- Links two push rods to the calf bracket of a powered brace and lets them rock as the knee bends.
- Datum: middle of the bracket, on the pin's axis.
- Bracket: two bronze bushes with a bore of about 9.97 mm; outer flange faces 22 mm each side of the middle. The pin is slid in endwise.
- Rod feet: upright flats 2.4 mm thick and 12 mm wide, centred 29 mm each side, with a 6.2 mm hole facing backward. Their front faces should lie only 3 mm behind the axis, so that the push doesn't tip them.
- The rods must come off from behind without removing the pin.
- Swing: about 30° against the bracket.
- Load: 253 N at each rod, up or down, on a line through the pin's axis that leans 22° back from the rod's upright foot.
- Sweat and dust; ten a year.

The rod feet want to sit almost on the axis, yet a round 10 mm pin would hold them 5 mm behind it. I therefore cut each end down to the axis. Both flats start at the flange face, 22 mm out, and run to the end at 36 mm. A thin 3 mm nut on the flat then puts the rod exactly where it is wanted.

An M6 thread crosses each flat 29 mm from the middle, for a stud that points backward. The rod slips over the stud and comes off from behind.

The pin is 303 stainless, turned to 9.93 mm for 0.04 mm of play, then milled and tapped. The half-round end is weakest at its step. There the moment is 253 N × 7 mm = 1.8 N·m, from a force that leans 22° from the flat. The share along the flat, 1.64 N·m on a section modulus of 48 mm³, gives 34 MPa. The share across it, 0.66 N·m on 32 mm³, adds 21 MPa at the flat's edge. Together that is 55 MPa, far below the 190 MPa that 303 stands before it yields. Nothing on the pin exceeds the journal's diameter, so it slides straight through both bushes.

The part in build123d (millimetres):

```python
"""Cross pin, about the middle of the bracket: x points forward, y up, and z along the pin to the right."""

from build123d import *

SIDES = (-1, 1)  # left and right end, along z
BUSH_PLAY = 0.07
ROD_Y = 29
PIN_D = 10
PIN_BUSH = (12, 10, 15, 1.5)
BRACKET_WIDTH = 41
CROSS_PIN_LENGTH = 72


def backward(x, y, z):
    return Plane((x, y, z), x_dir=(0, 1, 0), z_dir=(-1, 0, 0)).location


def turned(profile):
    """A solid about z from a closed half section (radius, z)."""
    with BuildPart() as piece:
        with BuildSketch(Plane.XZ):
            Polygon(*profile, align=None)
        revolve(axis=Axis.Z)
    return piece.part


CROSS_PIN_LAND = BRACKET_WIDTH / 2 + PIN_BUSH[3]


def cross_pin_profile():
    radius, end = (PIN_D - BUSH_PLAY) / 2, CROSS_PIN_LENGTH / 2
    return [(0, -end), (radius - 0.5, -end), (radius, 0.5 - end), (radius, end - 0.5), (radius - 0.5, end), (0, end)]


with BuildPart() as pin:
    add(turned(cross_pin_profile()))
    with Locations(*[(0, 0, side * (CROSS_PIN_LAND + 10)) for side in SIDES]):
        Box(PIN_D, PIN_D, 20, align=(Align.MAX, Align.CENTER, Align.CENTER), mode=Mode.SUBTRACT)
    with Locations(*[backward(0, 0, side * ROD_Y) for side in SIDES]):
        Hole(3)

result = pin.part
```
